An idler sprocket leads the lifting chain of a pallet robot round its drive sprocket, and this part is its axle. It stands on a milled seat of an aluminium casting, over an M8 thread. The sprocket runs on a ball bearing with a 12 mm bore, 10 mm wide, whose middle must lie 7 mm above the seat. A washer 17 mm across and 3 mm thick goes on top, under the head of an M8 screw. The chain pulls sideways with no more than 0.8 kN. The bearing's outer ring must turn freely. The robots take 3,000 of these a year.

I make it a sleeve with a collar, turned from free-cutting steel bar, drilled through and parted off, with its foot faced. The M8 screw passes through an 8.2 mm bore and clamps everything to the casting.

The collar is 2 mm high, which puts the middle of a 10 mm bearing at 7. Its 16 mm diameter supports the inner ring and stays off the outer one. The 12 mm seat ends at 11.8 mm, 0.2 short of the bearing's top face, so the washer presses on the inner ring and not on the sleeve.

The wall round the screw is 1.9 mm. At the collar, 0.8 kN on a 5 mm lever bends the sleeve with 30 MPa, so plain steel will do without hardening. A 0.5 mm chamfer at the top leads the bearing on.

The part in CadQuery (millimetres):

```python
"""Idler stud."""

import cadquery as cq

IDLER_STUD = [(4.1, 11.8), (5.5, 11.8), (6, 11.3), (6, 2), (8, 2), (8, 0), (4.1, 0)]  # seat for a 6201 bearing

result = cq.Workplane("XZ").polyline(IDLER_STUD).close().revolve(360, (0, 0, 0), (0, 1, 0))
```
